An owner lifts a flooded pool cleaner by this handle, 200 N at the middle of the grip, and in the water it carries two floats that keep the robot upright. Measured from the pivot axis and the middle, it takes a pivot at each end, seated at ±170.5 mm, with a 20 mm stub and an 11.2 mm shank that has a flat; a cover closes each arm from ±185 mm outward, screwed on at the axis and 162 mm above it. Each float is a rounded triangle, point down, 127 mm wide and 185 to 257 mm above the axis, lying from ±66 to ±205 mm and sliding out by 30 mm over a 28 mm wide click plate beneath it. Underneath, its inner end is bevelled to stay 0.6 mm above a line from 214 mm over the axis at ±68.5 mm, through a corner at 189.5 mm and ±88 mm, to 185 mm at ±118 mm, with that corner rounded to a 30 mm radius. The robot's crown rises 58 mm above the axis; expect sun, chlorine and 20,000 a year.

Sun and looks lead to ASA, and the volume to one injection moulding, parted through grip and arms. A long slide from each end cores the arm, the float's cradle and half of the grip, so the handle is hollow without a second shell.

The grip is 28 × 35 mm with walls of at least 2.2 mm. Its underside lies 118 mm above the crown, room for any hand. Pulled at the middle, it bends by at most 100 N × 170 mm = 17 N m, which gives under 10 MPa.

The open-topped cradles are weaker. Gussets lead the grip's side walls into the keels beneath each float and run out in a 30 mm radius. I expect about 15 MPa there, still to be tested.

Ribs in each cradle guide the float, and the keels also stop its click plate. Rows of small raised points on both sides of the grip give hold to wet fingers.

The part in CadQuery (millimetres):

```python
"""Handle."""

import math
import cadquery as cq

WALL = 2.5
DRAFT = 0.7  # degrees
COVE, ROOT = WALL / 2, 0.8  # radii of inside corners: between walls, and at the roots of ribs and bosses
SEAM = 0.6  # between a float and its cradle
BIG_SCREW = 4.2
PILOT = 0.8
BOSS = 2.2
STUB_D = 20
ARM_W = 32
ARM_IN = 171
ARM_SEAM = 185
ARM_SCREW_Z = 162
CRADLE = [(0, 175, 20), (17, 177, 10), (84, 232, 24), (63, 253)]
FLOAT = [(12, 185, 8), (73, 234, 13), (46, 251, 30), (0, 258, 80)]
MOUTH = [(53, 240), (63, 258)]
NOSE = [(38, 235, 5), (55, 248), (63, 265)]
GRIP = [(0, 175.6, 14), (14, 177.6, 7), (14, 208, 7), (0, 211, 14)]
CRADLE_X = 66
RIDGE = 2.5
GUSSET_TOP, GUSSET_KNEE, GUSSET_END = 214, (88, 189.5, 30), 118  # gussets lead the grip's side walls into the keels of a cradle, and run out in a radius
CATCH_X = 146
CATCH_W = 28
CATCH_Z = 179.5
PIVOT_SEAT = 170.5
SHANK_D = 11.2
SHANK_FLAT = 4.6
XY, YZ, XZ = (cq.Plane.named(name) for name in ("XY", "YZ", "XZ"))  # XZ looks toward -y


def mirrored(half):
    """A closed outline from its right half, listed from the bottom up; a corner is (u, v) or (u, v, radius)."""
    return [*half, *[(-p[0], *p[1:]) for p in reversed(half) if p[0]]]


def rect(u0, u1, v0, v1, r=0):
    return [(u0, v0, r), (u1, v0, r), (u1, v1, r), (u0, v1, r)]


def disc(d, u=0, v=0):
    return [(u, v, d / 2)]


def outline(corners, inset=0):
    """The wire through these corners, rounded by their radii and set in by inset."""
    if len(corners) == 1:
        u, v, r = corners[0]
        return cq.Wire.makeCircle(r - inset, cq.Vector(u, v, 0), cq.Vector(0, 0, 1))
    points = [cq.Vector(p[0], p[1], 0) for p in corners]
    if sum(a.cross(b).z for a, b in zip(points, points[1:] + points[:1])) < 0:
        return outline(corners[::-1], inset)
    ends, arcs = [], []
    for k, (p, corner) in enumerate(zip(points, corners)):
        before = (p - points[k - 1]).normalized()
        after = (points[(k + 1) % len(points)] - p).normalized()
        turn = math.atan2(before.cross(after).z, before.dot(after))
        inward = cq.Vector(0, 0, 1).cross(before + after).normalized()
        p = p + inward * (inset / math.cos(turn / 2))
        if len(corner) > 2 and corner[2]:
            r = math.copysign(max(corner[2] - math.copysign(1, turn) * inset, 0.3), turn)
            reach = r * math.tan(turn / 2)
            ends.append((p - before * reach, p + after * reach))
            middle = p + inward * (r / math.cos(turn / 2) - r)
            arcs.append([cq.Edge.makeThreePointArc(ends[-1][0], middle, ends[-1][1])])
        else:
            ends.append((p, p))
            arcs.append([])
    return cq.Wire.assembleEdges(
        [e for k, arc in enumerate(arcs) for e in (cq.Edge.makeLine(ends[k - 1][1], ends[k][0]), *arc)]
    )


def placed(plane, height, corners, inset=0):
    """An outline at a height over the plane."""
    return outline(corners, inset).moved(cq.Location(plane) * cq.Location((0, 0, height)))


def lofted(plane, levels):
    """A solid through levels of (height over the plane, corners, inset)."""
    return cq.Workplane(obj=cq.Solid.makeLoft([placed(plane, *level) for level in levels], True))


def prism(plane, corners, start, end, inset=0, draft=DRAFT):
    """An outline drawn out from start to end, narrowing by the draft as it goes."""
    if not draft:
        wire = placed(plane, start, corners, inset)
        return cq.Workplane(obj=cq.Solid.extrudeLinear(wire, [], plane.zDir * (end - start)))
    return lofted(plane, [(start, corners, inset), (end, corners, inset + abs(end - start) * math.tan(math.radians(draft)))])


def inside_corners(body, room):
    """The sharp inside corners that a room leaves in the body."""
    solid, found = body.solids().val(), []
    for edge in body.edges().vals():
        at = edge.positionAt(0.5)
        if cq.Vertex.makeVertex(*at.toTuple()).distance(room.val()) > 0.01:
            continue
        faces = edge.ancestors(solid, "Face").Faces()
        a, b = faces[0].normalAt(at), faces[-1].normalAt(at)
        if a.cross(b).Length > 0.5 and solid.isInside(at + (a - b) * 0.05):
            found.append(edge)
    return found


def ridged(x, way, inset=0):
    """All that lies inside a float's end, which stands out in a ridge at x."""
    fall = RIDGE * 80 / 74
    return prism(XY, [(x - way * fall, -80), (x, 0), (x - way * fall, 80), (x - way * 170, 80), (x - way * 170, -80)], 160, 270, inset, 0)


def over_gussets(inset=0):
    """All that lies over the gussets of a cradle, to which the float's inner end is bevelled."""
    knee = cq.Vector(*GUSSET_KNEE[:2], 0)
    high, low = (
        knee + (cq.Vector(*end, 0) - knee) * 4.5
        for end in ((CRADLE_X + WALL, GUSSET_TOP), (GUSSET_END, FLOAT[0][1]))
    )
    return prism(XZ, [(high.x, high.y), GUSSET_KNEE, (low.x, low.y), (low.x, high.y)], -100, 100, inset, 0)


def arm_outline(top=182):
    """An arm seen from the side, round about its pivot."""
    return rect(-ARM_W / 2, ARM_W / 2, -ARM_W / 2 - 2, top + 12, ARM_W / 2 - 1)


def arm_body(wall=0):
    """The inner half of an arm, with the gusset that runs under the cradle."""
    corners = [(ARM_IN, -40), (200, -40), (200, 188), (90, 188), (102, 174.2, 12), (ARM_IN, 173, 32)]
    rows = [(ARM_W / 2, 5), (ARM_W / 2 - 1.5, 2.2), (ARM_W / 2 - 6, 0.4), (0, 0)]
    rows = [(-y, inset) for y, inset in rows] + rows[-2::-1]
    return lofted(XZ, [(y * (1 - 2 * wall / ARM_W + 0.04 * bool(wall)), corners, inset + wall - 0.3 * wall * inset / 5) for y, inset in rows])


# arm
half = arm_body().intersect(prism(YZ, arm_outline(), ARM_SEAM, 80, -0.01, 0))
hollow = mirrored([arm_outline()[1], (ARM_W / 2, CRADLE[1][1] + 1.9, WALL + COVE + 0.5)])  # rounded under the cradle
half = half.cut(arm_body(WALL).intersect(prism(YZ, hollow, ARM_SEAM, 110, WALL - 0.2)))

# cradle and grip
half = half.union(prism(YZ, mirrored(CRADLE), CRADLE_X - 1, ARM_SEAM, draft=0).intersect(ridged(CRADLE_X, -1)))
half = half.union(prism(YZ, mirrored(GRIP), 0, CRADLE_X + 3, draft=0))
flare = lofted(YZ, [(CRADLE_X - 5, mirrored(GRIP), 0.2), (CRADLE_X - 1, mirrored(GRIP), -0.8), (CRADLE_X + 2, mirrored(GRIP), -3.5)])
half = half.union(flare.intersect(prism(YZ, mirrored(CRADLE), 0, 80, 0.3, 0)))

room = (
    prism(YZ, mirrored(CRADLE), ARM_SEAM, CRADLE_X, 2.2, 0.55)
    .intersect(ridged(CRADLE_X, -1, WALL))
    .cut(prism(YZ, mirrored(MOUTH), CRADLE_X, ARM_SEAM, -1.8, 0))
)
for y in (-34, 34):  # guide the float
    room = room.cut(prism(YZ, rect(y - 1.6, y + 1.6, 170, GUSSET_TOP + 1), CRADLE_X, ARM_SEAM, draft=0.5))
for s in (-1, 1):  # stop the catch
    room = room.cut(prism(YZ, rect(s * 12.2, s * 15.2, 170, GUSSET_TOP + 1), CRADLE_X, CATCH_X - 0.2, draft=0.5))
half = half.cut(room)
roots = [e for e in inside_corners(half, room) if CRADLE_X <= e.positionAt(0.5).x <= CATCH_X - 1]
half = half.newObject(roots).fillet(ROOT)

# the room that a float slides in, with the open mouth of its cradle
for corners in (FLOAT, MOUTH):
    way = prism(YZ, mirrored(corners), ARM_SEAM, CRADLE_X, -SEAM, 0.55)
    half = half.cut(way.intersect(ridged(CRADLE_X, -1, WALL)).intersect(over_gussets()))
half = half.cut(prism(YZ, mirrored(NOSE), CRADLE_X - 2, CRADLE_X + RIDGE + WALL + 1, -SEAM, 0))
half = half.cut(
    prism(YZ, mirrored(GRIP), CRADLE_X + 5, 0, 2.2, 0.6)
    .intersect(prism(YZ, mirrored(CRADLE), ARM_SEAM, 0, 2.3, 0.55))
)
half = half.cut(prism(XY, rect(CATCH_X - 0.2, ARM_SEAM, -CATCH_W / 2 - 0.2, CATCH_W / 2 + 0.2), CATCH_Z, 184, draft=0))

# socket of the pivot, and the boss of the upper screw
half = half.union(prism(YZ, disc(STUB_D + 0.6), PIVOT_SEAT, ARM_IN + 1.5, draft=0))
r, face = SHANK_D / 2 + 2.75, ARM_IN + WALL
socket = outline([(face - 0.5, 0), (face - 0.5, r + 2), (face - 0.1, r + 2), (face + 0.4, r, COVE), (ARM_SEAM, r - 0.15), (ARM_SEAM, 0)])
half = half.union(cq.Workplane(obj=cq.Solid.revolve(socket, [], 360, cq.Vector(0, 0, 0), cq.Vector(1, 0, 0))))
half = half.cut(
    prism(YZ, disc(SHANK_D), PIVOT_SEAT, ARM_SEAM, -0.05, -DRAFT)
    .intersect(prism(YZ, rect(-9, 9, -9, SHANK_FLAT), PIVOT_SEAT, ARM_SEAM, -0.05, -DRAFT))
)
half = half.union(prism(YZ, disc(BOSS * BIG_SCREW, 0, ARM_SCREW_Z), ARM_SEAM, 150, draft=-DRAFT).intersect(arm_body(1)))
half = half.cut(prism(YZ, disc(PILOT * BIG_SCREW, 0, ARM_SCREW_Z), ARM_SEAM, 167, draft=0.5))

handle = half.mirror("YZ", union=True)

# knurl of the grip
dots = [(5 * k + 2.5 * (row % 2), 185.5 + 3 * row) for row in range(6) for k in range(-11, 12 - row % 2)]
stud = (
    cq.Workplane("XZ", origin=(0, -13.8, 0))
    .polygon(4, 2.6 * math.sqrt(2))
    .workplane(offset=0.65)
    .polygon(4, math.sqrt(2))
    .loft(ruled=True)
)
studs = [stud.val(), stud.mirror("XZ").val()]
knurl = cq.Workplane("XY").newObject([s.moved(cq.Location((x, 0, z))) for x, z in dots for s in studs])
handle = handle.union(knurl)

result = handle
```
